Between shoulder and elbow of a small robot arm runs one structural piece; 2,000 arms are built a year. Along the link from the shoulder's axis, its near end bolts to a flat face at 36.4 mm that has four M3 threads at ±7 mm across and ±5 mm up. The elbow's axis lies across the link at 83 mm. There a servo offers two round horns, 20 mm in diameter, with their faces 18.5 mm either side of the middle. Each has four M2 threads on a 14 mm circle and a screw head in its centre. The forearm, 33.4 mm wide over its screw heads, swings between the horns. The driven horn can give 1.5 N m at stall, and forearm, gripper and load weigh 3.8 N. The arm is used indoors and handled by pupils.

Two faces 37 mm apart and a third square to both call for a U, and one bent sheet gives it without joints. It is laser cut from 2 mm 5052-H32, which takes the 2 mm inside radius, then powder coated all over.

The base lies on the bolted face with four 3.4 mm holes. The legs stand 0.1 mm off each horn, which is room for the coat, and the screws draw them in. Holes of 2.4 mm for the M2 screws allow for the coat too. A 6 mm eye clears the horn's centre screw.

The legs are 21 mm wide, just over the horn. Only one horn is driven, so one leg takes the full 1.5 N m. Two slots of 29 × 4.8 mm in each leg leave three strips about 4 mm wide, with a modulus of 108 mm³ together: 14 MPa. The slots save about 3 g in all.

CAD program (OpenSCAD, mm):

```openscad
// Upper link. A U whose base lies on the shoulder's holder and whose legs take the elbow's horns.

$fn = 96;
eps = 0.01;

SHEET = 2;  // thickness; every inside bend radius is one thickness
BEND = 2 * SHEET;  // outside radius of a bend
CLEAR_3 = 3.4;  // clearance hole
COAT = 0.1;  // room for powder on a face
COATED_2 = 2.4;  // small clearance hole that is coated through
CLINCH_H = 1.5;
UPPER_L = 83;
BUS_X = [-11.5, 32.5];
HORN_Y = 18.5;
HORN_BOLTS = 14;
HORN_EYE = 6;
HOLDER_X = BUS_X[1] + CLINCH_H + 0.4 + SHEET;  // far end of the shoulder servo's holder, which stands off the servo to make room for the nuts
END_HOLES = [for (z = [5, -5], y = [-7, 7]) [y, z]];
LINK_W = 21;
LINK_SLOT = [29, 4.8];
LINK_SLOTS_X = 59;
LINK_RIB = 4;
CHEEK_Y = HORN_Y + COAT + SHEET;

x = HOLDER_X;
y = CHEEK_Y;
h = LINK_W / 2;
x0 = LINK_SLOTS_X - LINK_SLOT[0] / 2;
x1 = LINK_SLOTS_X + LINK_SLOT[0] / 2;

// The bent sheet seen from above, with legs that run past the end of the link
module bent_sheet() {
    module core()
        translate([x + BEND, -(y - BEND)])
            square([UPPER_L + h + eps - x - BEND, 2 * (y - BEND)]);

    difference() {
        offset(r = BEND) core();
        offset(r = BEND - SHEET) core();
        // open end
        translate([UPPER_L + h + eps, -y - eps])
            square([BEND + eps, 2 * (y + eps)]);
    }
}

module upper_half_disc(r)
    intersection() {
        circle(r = r);
        translate([-r, 0]) square([2 * r, r]);
    }

// A slot above the rib, with tight corners at the rib and wide ones at the edge
module slot() {
    z0 = LINK_RIB / 2;
    z1 = z0 + LINK_SLOT[1];
    hull() {
        for (px = [x0 + 0.5, x1 - 0.5])
            translate([px, z0 + 0.5]) circle(r = 0.5);
        for (px = [x0 + 3.5, x1 - 3.5])
            translate([px, z1 - 3.5]) upper_half_disc(3.5);
    }
}

// The link seen from the side
module cheek() {
    difference() {
        union() {
            translate([x - eps, -h]) square([UPPER_L - x + eps, LINK_W]);
            translate([UPPER_L, 0]) circle(r = h);
        }
        translate([UPPER_L, 0]) {
            circle(d = HORN_EYE);
            for (k = [0:3])
                rotate(90 * k) translate([HORN_BOLTS / 2, 0]) circle(d = COATED_2);
        }
        slot();
        mirror([0, 1]) slot();
    }
}

difference() {
    intersection() {
        linear_extrude(LINK_W + 2 * eps, center = true) bent_sheet();
        rotate([90, 0, 0])
            linear_extrude(2 * (y + eps), center = true) cheek();
    }
    for (p = END_HOLES)
        translate([x - eps, p[0], p[1]])
            rotate([0, 90, 0]) cylinder(d = CLEAR_3, h = SHEET + 2 * eps);
}
```
